Behind a robot's sliding bumper, two coil springs need a fixed seat. The datum is the top of the steel base plate on the centre line; heights are from there.

- Springs: 14 mm outside, 12 mm inside, axes level, 19 mm up and 42 mm to each side. They push backward with up to 12 N each.
- A steel tongue, 7 x 6 mm, runs through each spring and guides it. At full travel both tongues reach 17 mm behind the springs' rear ends, and must neither jam nor rattle loudly.
- The base plate is 8 mm thick and can be tapped where needed. Screws must go in from above.
- Room: 20 mm fore and aft, 130 mm across, 60 mm high.
- Floor dust gets in; nobody oils it.
- 20 pieces a year.

With 24 N in all, strength hardly matters; the moving tongues do. Acetal lets steel rub on it dry and quietly, so I saw the block from acetal strip, 15 x 110 x 34 mm, and only drill it.

Two 11 mm bores lie on the springs' axes. A 7 x 6 tongue measures 9.2 mm across its corners, so it passes freely and comes out 2 mm behind the block at full travel. The springs' coils begin at 12 mm diameter and so rest on the solid face round each bore.

Two M5 screws go down through 5.5 mm holes, 36 mm apart between the bores. At a height of 34 mm, a stock 40 mm screw has 6 mm of thread left for the 8 mm plate, and doesn't stick out below.

CAD program (build123d, mm):

```python
"""Spring block."""

import math
from build123d import *

CLEAR = {2: 2.4, 2.5: 2.9, 3: 3.4, 4: 4.5, 5: 5.5, 6: 6.6, 8: 9}  # ISO 273
BASE_Z = (26, 34)
CARRIAGE = (73.8, 60, 16)
CARRIER_T = 6
BUMPER_SPRING_Y = 42
SPRING_BLOCK = (15, 110, 34)
SPRING_BLOCK_HOLES = 36
TANG_BORE = 11
CUT = Mode.SUBTRACT


def sin(degrees):
    return math.sin(math.radians(degrees))


def cos(degrees):
    return math.cos(math.radians(degrees))


def tan(degrees):
    return math.tan(math.radians(degrees))


def circle(diameter, count, start=0, at=(0, 0)):
    return [(at[0] + diameter / 2 * cos(start + k * 360 / count), at[1] + diameter / 2 * sin(start + k * 360 / count)) for k in range(count)]


def outline(points):
    """The face inside corners (x, y) or (x, y, radius)."""
    spots, corners = [Vector(p[0], p[1]) for p in points], []
    if sum(a.cross(b).Z for a, b in zip(spots, spots[1:] + spots[:1])) < 0:
        return outline(points[::-1])
    for k, point in enumerate(points):
        here = spots[k]
        if len(point) < 3 or not point[2]:
            corners.append([here])
            continue
        back, on = (spots[k - 1] - here).normalized(), (spots[(k + 1) % len(spots)] - here).normalized()
        half = back.get_angle(on) / 2
        reach = point[2] / tan(half)
        corners.append([here + back * reach, here + (back + on).normalized() * (point[2] / sin(half) - point[2]), here + on * reach])
    edges = []
    for corner, following in zip(corners, corners[1:] + corners[:1]):
        if len(corner) == 3:
            edges.append(Edge.make_three_point_arc(*corner))
        if (following[0] - corner[-1]).length > 1e-6:
            edges.append(Edge.make_line(corner[-1], following[0]))
    return Face(Wire(edges))


def prism(plane, points, start, end):
    """An outline on a plane, drawn out from start to end along its normal."""
    return Solid.extrude(plane.offset(start) * outline(points), plane.z_dir * (end - start))


def block(xs, ys, zs, mode=Mode.ADD, on=Plane.XY, radius=0):
    add(prism(on, [(xs[i], ys[j], radius) for i, j in ((0, 0), (1, 0), (1, 1), (0, 1))], *zs), mode=mode)


def rods(points, diameter, start, end, mode=Mode.ADD, on=Plane.XY):
    add([Solid.make_cylinder(diameter / 2, abs(end - start), Plane(spot(on, *p[:2], min(start, end)), on.x_dir, on.z_dir)) for p in points], mode=mode)


def bores(points, diameter, start, end, on=Plane.XY):
    rods(points, diameter, start, end, CUT, on)


def spot(plane, u, v, w=0):
    return plane.from_local_coords((u, v, w))


CARRIER_Z = BASE_Z[1] + CARRIAGE[2]
BUMPER_Z = CARRIER_Z + CARRIER_T / 2


def pair(apart, at=(0, 0)):
    return circle(apart, 2, 0, at)


thick, wide, high = SPRING_BLOCK
with BuildPart() as seat:
    block((0, thick), (-wide / 2, wide / 2), (0, high))
    bores(pair(2 * BUMPER_SPRING_Y, (0, BUMPER_Z - BASE_Z[1])), TANG_BORE, 0, thick, Plane.YZ)  # the tangs pass freely
    bores(circle(SPRING_BLOCK_HOLES, 2, 90, (thick / 2, 0)), CLEAR[5], 0, high)

result = seat.part
```
